This part forms the first chamber of an oil-sealed vane pump. Positions are (x, y) in mm from the shaft, y up.

- Sweep: at least 30 m³/h at 1,440 rpm.
- Steel rotor: 79.92 mm diameter, 109.94 mm long, with two 28 mm high vanes. End play 0.06 mm; sealing gap 0.04 mm at the top.
- Drive-side plate: 20 mm inlet (37, 36); 5 mm dowels (±42.5, −46.5).
- Far plate: 14 mm discharge channel (−19, 49); dowels (−50, 45), (29, −57).
- Passing through: M6 studs (±47, 55), (±37, −52); M6 ties (±48, −40); ballast air (−40, 38), oil (0, −62), vent (0, 49).
- Flat top at y 62: a 26 × 32 mm rubber flap, x −40 to −8, relieves the discharge. M4 screws: flap x −34, 14 mm apart, centred 90 mm from the drive-side plate; baffle x 38, 50 mm from that plate.
- Holds 0.001 mbar; no paint or zinc.
- 3,000 a year.

Everything here follows from the bore. At 95 mm, with its centre 7.5 mm below the shaft, it leaves 47.5 − 7.5 − 39.96 = 0.04 mm over the rotor. Below level vanes the section is about 1,690 mm², so the stage could sweep 2 × 1,690 × 110 × 1,440 × 60 = 32 m³/h. The inlet port shuts a little early, which leaves 30 to 31. The vanes come out 15 mm and keep 13 mm in the rotor.

Grey iron grows nearly as the steel rotor does, so the 0.06 mm end play lasts when hot. The bore is cored in the sand mould, because a solid block would leave some 5.6 kg of iron to cut out. It is then bored and honed, and the ends are ground to 110 mm.

Low on each side the wall round the bore is 7 to 8 mm, enough for an O-ring groove in each end face. The groove also runs round the gas and oil passages.

Long holes are drilled from both ends, since 110 mm is a deep reach for a 6 mm drill. A 12 mm port joins the discharge to the flap, which overlaps it by 4 mm at the tip.

The model, in CadQuery:

```python
"""HV stator."""

from itertools import pairwise
from math import acos, atan2, cos, hypot, pi, sin, sqrt
import cadquery as cq

PORT_X = 40
PORT_BORE = 20
BORE = 95
OFFSET = 7.5
DRIVE_T = 22
HV_L = 110
MIDDLE_T = 35
STACK_HALF, DECK, KEEL = 56, 62, -73
STUDS = [(-47, 55), (47, 55), (-37, -52), (37, -52)]
TIES = [(-48, -40), (48, -40)]
PIN_D, END_PINS, MIDDLE_PINS = 5, [(-42.5, -46.5), (42.5, -46.5)], [(-50, 45), (29, -57)]  # the cartridge's own dowels
DRIVE_PIN = 30
MIDDLE_PIN = 45
PIN_SINK = 0.5
INLET_WAY, BALLAST_WAY, OIL_WAY, VENT_WAY = (37, 36), (-PORT_X, 38), (0, -62), (0, 49)
TRANSFER, TRANSFER_W = [(-19, VENT_WAY[1]), (27, VENT_WAY[1])], 14
JOINT_W = 2
JOINT_DEPTH = 1.15
JOINT = [(0, -OFFSET, 51), (*INLET_WAY, 13), (*TRANSFER[1], 9.5), (*TRANSFER[0], 9.5), (*BALLAST_WAY, 6.5), (0, -OFFSET, 51), (*OIL_WAY, 6)]
VALVE_X, VALVE_D, VALVE_SCREW_X, VALVE_SCREWS, HV_VALVE = -18, 12, -34, (-7, 7), 90
BAFFLE_X = 38
BAFFLE_Z = 40
BAFFLE_SCREW = 10
SCREW_D, PITCH, TAP_DRILL = 4, 0.7, 3.3
DRILL_POINT = 0.182  # of the diameter, at 140 degrees


def taut(circles, grow=0, z=0):
    """A line drawn taut, anticlockwise, round circles (x, y, radius)."""
    runs = []
    for (ax, ay, ar), (bx, by, br) in pairwise((*circles, circles[0])):
        runs.append(atan2(by - ay, bx - ax) - acos((ar - br) / hypot(bx - ax, by - ay)))
    line = cq.Workplane("XY", origin=(0, 0, z))
    for i, (x, y, r) in enumerate(circles):
        start, end = runs[i - 1], runs[i]
        middle = start + (end - start) % (2 * pi) / 2
        a, b, c = [(x + (r + grow) * cos(t), y + (r + grow) * sin(t)) for t in (start, middle, end)]
        line = line.lineTo(*a) if i else line.moveTo(*a)
        line = line.threePointArc(b, c)
    return line.close()


def stack_outline(z, top=DECK + 3):
    """Square above; below it follows the bore, with a keel for the oil gallery and an ear each side."""
    fillet = 5
    keel_r = OIL_WAY[1] - KEEL
    tie_x, tie_y = TIES[1]
    ear_r = STACK_HALF - tie_x
    ear_x, ear_y = 2 * 39.5 - tie_x, 2 * -48 - tie_y  # inner end of the ear

    # outward normals of the keel's flank and the ear's lower side
    lean = acos((STACK_HALF - 0.5 - keel_r) / (-OFFSET - OIL_WAY[1]))
    nx, ny = sin(lean), -cos(lean)
    ear_l = hypot(tie_x - ear_x, tie_y - ear_y)
    ex, ey = (tie_y - ear_y) / ear_l, (ear_x - tie_x) / ear_l

    # centre of the fillet between ear and keel
    proud = (ear_x - OIL_WAY[0]) * nx + (ear_y - OIL_WAY[1]) * ny - keel_r
    rise = fillet - proud
    run = sqrt((ear_r + fillet) ** 2 - rise**2)
    fx, fy = ear_x + rise * nx + run * ny, ear_y + rise * ny - run * nx
    share = ear_r / (ear_r + fillet)

    right = [
        (STACK_HALF, top),
        (STACK_HALF, tie_y),
        (tie_x + ear_r * ex, tie_y + ear_r * ey),
        (ear_x + ear_r * ex, ear_y + ear_r * ey),
        (ear_x + share * (fx - ear_x), ear_y + share * (fy - ear_y)),
        (fx - fillet * nx, fy - fillet * ny),
        (OIL_WAY[0] + keel_r * nx, OIL_WAY[1] + keel_r * ny),
    ]
    left = [(-x, y) for x, y in right]
    return (
        cq.Workplane("XY", origin=(0, 0, z))
        .moveTo(*right[0])
        .lineTo(*right[1])
        .tangentArcPoint(right[2], relative=False)
        .lineTo(*right[3])
        .tangentArcPoint(right[4], relative=False)
        .tangentArcPoint(right[5], relative=False)
        .lineTo(*right[6])
        .tangentArcPoint(left[6], relative=False)
        .lineTo(*left[5])
        .tangentArcPoint(left[4], relative=False)
        .tangentArcPoint(left[3], relative=False)
        .lineTo(*left[2])
        .tangentArcPoint(left[1], relative=False)
        .lineTo(*left[0])
        .close()
    )


def iron_blank(length):
    """A sand casting, parted at half its length and drafted both ways."""
    half = stack_outline(length / 2).extrude(length / 2, taper=1.1)
    return half.union(half.mirror("XY", (0, 0, length / 2)))


def dowel_hole(depth):
    """A drilled dowel hole, from the origin up."""
    return (
        cq.Workplane("XZ")
        .polyline([(0, 0), (PIN_D / 2, 0), (PIN_D / 2, depth), (0, depth + DRILL_POINT * PIN_D)])
        .close()
        .revolve(360, (0, 0, 0), (0, 1, 0))
    )


def deck_holes(points, d, depth):
    """Round holes down from the deck, at points (x, z)."""
    return cq.Workplane("XZ", origin=(0, DECK, 0)).pushPoints(points).circle(d / 2).extrude(depth)


part = iron_blank(HV_L)
part = part.cut(
    cq.Workplane("XY", origin=(0, DECK, 0)).box(3 * STACK_HALF, 10, HV_L, centered=(True, False, False))
)

# chamber
part = part.cut(cq.Workplane("XY").center(0, -OFFSET).circle(BORE / 2).extrude(HV_L))

# front and rear ring grooves
for z, depth in ((0, JOINT_DEPTH), (HV_L, -JOINT_DEPTH)):
    groove = taut(JOINT, JOINT_W / 2, z).extrude(depth).cut(taut(JOINT, -JOINT_W / 2, z).extrude(depth))
    part = part.cut(groove)

# valve port, flap screws and baffle screw
part = part.cut(deck_holes([(VALVE_X, HV_VALVE)], VALVE_D, 31))
flap_screws = [(VALVE_SCREW_X, HV_VALVE + s) for s in VALVE_SCREWS]
baffle_screw = [(BAFFLE_X, BAFFLE_Z + BAFFLE_SCREW)]
for points, depth in ((flap_screws, 8), (baffle_screw, 11)):
    part = part.cut(deck_holes(points, SCREW_D, depth))
    part = part.cut(deck_holes(points, TAP_DRILL, depth + 3 * PITCH))

# inlet port
part = part.cut(taut([(*INLET_WAY, PORT_BORE / 2), (27, 24, PORT_BORE / 2)]).extrude(35))

# degassed oil runs down the discharge port to the sealing arc
for a, b in pairwise([TRANSFER[0], (TRANSFER[0][0], 33), (-32, 21)]):
    part = part.cut(taut([(*a, TRANSFER_W / 2), (*b, TRANSFER_W / 2)], z=HV_L).extrude(-35))

# stud and tie holes, galleries
part = part.cut(cq.Workplane("XY").pushPoints(STUDS + TIES).circle(6.6 / 2).extrude(HV_L))
part = part.cut(cq.Workplane("XY").pushPoints([BALLAST_WAY, OIL_WAY, VENT_WAY]).circle(5.8 / 2).extrude(HV_L))

# dowel holes
front_pin = dowel_hole(DRIVE_PIN - DRIVE_T + PIN_SINK)
rear_pin = dowel_hole(MIDDLE_PIN - MIDDLE_T + PIN_SINK).mirror("XY")
for x, y in END_PINS:
    part = part.cut(front_pin.translate((x, y, 0)))
for x, y in MIDDLE_PINS:
    part = part.cut(rear_pin.translate((x, y, HV_L)))

result = part
```
